In a laboratory centrifuge this part sits on the motor's shaft, centres a rotor that users lift off for cleaning, and drives it at 6,000 rpm. Heights are in mm above the shaft's shoulder.
- Shaft: 10.012 mm in diameter, 22 mm long above a 12 mm shoulder, with a 4 mm cross hole at 9. Its rear end can be backed during assembly.
- Rotor hub, of aluminium 6061-T6: a 29.6 mm bore from 1 upward, then a conical seat, 20° per side, from 29 mm diameter at 22 to 13 mm at 44.
- Torque of 0.3 N m passes through a 4 x 36 mm cross pin into slots in the hub, whose wall lies between radius 14.8 and 19.
- An M8 collar nut, 12 mm high, seats at 59 and is tightened to at most 5 N m.
- The rotor must come off by hand once the nut is undone.
- Wiped with water and 70% ethanol.
- Yearly need: 2,000.

The rotor has to run true at 6,000 rpm and still lift off by hand. A cone does both: it centres without play, and at 20° per side it is steeper than the friction angle of about 10° of a greased seat, so it doesn't jam. Dry, it can: aluminium on steel then reaches a friction coefficient of about 0.6, or 31°, and ethanol wipes the grease off. So the seat needs a thin film of grease at assembly and again after each cleaning, and the user's instructions must say so.

The part is turned from stainless 303, which stands water and ethanol. Seat and bore are cut in one chucking, so they share an axis. The 10 mm bore is 0.012 mm smaller than the shaft; heating by 70 K opens it by 10 x 17e-6 x 70 = 0.012 mm, and a little more lets it slide on. The bore is 24 mm deep for 22 mm of shaft, so the part stops on the shoulder and not on the shaft's end.

The cross hole takes the pin through cone and shaft. Each pin end pushes with only 0.3 / (2 x 0.0164) = 9 N.

The nut pulls with about 5 / (0.2 x 0.008) = 3,100 N. In the 6.2 mm undercut below the M8 thread that gives 3,100 / 30 = 103 MPa.

CAD program (FreeCAD, mm):

```python
"""Drive cone. z points up along the shaft's axis, and the shaft's shoulder is at z = 138."""

import math

import FreeCAD as App
import Part
from FreeCAD import Vector

SHAFT_D = 10
POINT = math.tan(math.radians(31))  # depth over radius of a drill's point
CONE_D = 29
Z_CONE = 138
Z_STUD = 187
STUD_L = 20
CONE_BORE_L = 24
CONE_ANGLE = 20
Z_SEAT = 160
Z_PIN, PIN_D, PIN_L = 147, 4, 36


def cone_r(z):
    """Radius of the rotor's seat at height z."""
    return CONE_D / 2 - (z - Z_SEAT) * math.tan(math.radians(CONE_ANGLE))


def turned(*points):
    """A solid of revolution about z from (r, z) corners."""
    corners = [Vector(r, 0, z) for r, z in points]
    face = Part.Face(Part.makePolygon(corners + corners[:1]))
    return face.revolve(Vector(0, 0, 0), Vector(0, 0, 1), 360)


def cone_profile():
    end = Z_STUD + STUD_L
    return [(CONE_D / 2 - 0.5, Z_CONE), (CONE_D / 2, Z_CONE + 0.5), (CONE_D / 2, Z_SEAT), (cone_r(Z_STUD), Z_STUD),
            (3.1, Z_STUD), (3.1, Z_STUD + 2.5), (4, Z_STUD + 2.5), (4, end - 1), (3, end)]


# Centres the rotor. It is shrunk on the motor's shaft and pressed home on the shoulder, with an anvil under the shaft's rear end; one cross pin takes the torque to the hub
floor = Z_CONE + CONE_BORE_L
cone = turned((SHAFT_D / 2, Z_CONE), *cone_profile(), (0, Z_STUD + STUD_L), (0, floor + SHAFT_D / 2 * POINT), (SHAFT_D / 2, floor))
cone = cone.cut(Part.makeCylinder(PIN_D / 2, PIN_L, Vector(-PIN_L / 2, 0, Z_PIN), Vector(1, 0, 0)))

result = cone
Part.show(result)
```
